Where the pull rod of a hi-hat stand leaves the foot of its column, something must steady it. The 6.35 mm steel rod slides up and down 60 mm at playing speed, and a leaning chain below pulls it sideways with up to 63 N. The part sits in a cast socket 28.75 mm across. The socket's floor is 5 mm thick and has a 12.2 mm hole on the axis. The column tube, 28.6 mm across with a 1.2 mm wall, ends 3 mm above that floor and shuts the part in, pressing down with up to 300 N.

A felt buffer lands on the socket's underside, so nothing may stand below it. The rod is threaded in from above, blind, during assembly. Dust gets in and nobody will oil it. Yearly need: 8,000.

Dry sliding on steel at low pressure suits acetal, moulded in one piece. The shape is a flange with a neck. The flange is 28.2 mm across and 3 mm thick, filling the space under the tube, so no fastener is needed. The tube's rim bears on about 85 mm² of it, which makes 3.5 MPa at 300 N.

The neck is 12 mm across, goes through the socket's hole and ends flush with the underside, so the felt lands flat. Its 5 mm length is the bearing: 63 N on 5 x 6.35 mm is 2.0 MPa. The bore is 6.6 mm, 0.25 mm over the rod, and opens to 6.8 mm at the bottom as draft for the core.

Above the bearing the bore widens in a cone to 12 mm at the flange's top face. That funnel catches the rod's end when the column is lowered in and nobody can see it.

The part in OpenSCAD (millimetres):

```openscad
// Rod guide.

$fn = 96;

BASE_D = 28.575;
BASE_Z = 189;
SOCKET_Z = 181;
GUIDE_D = 12;
GUIDE_FLANGE = 3;
ROD_BORE = 6.6;

r = BASE_D / 2 - 0.2;
neck = BASE_Z - GUIDE_FLANGE - SOCKET_Z;

module guide() {
    // A half section of (radius, height), to be revolved about z.
    rotate_extrude()
        polygon([
            [ROD_BORE / 2, 0],
            [GUIDE_D / 2, GUIDE_FLANGE],
            [r, GUIDE_FLANGE],
            [r, 0],
            [GUIDE_D / 2, 0],
            [GUIDE_D / 2 - 0.1, -neck],
            [ROD_BORE / 2 + 0.1, -neck],
        ]);
}

guide();
```
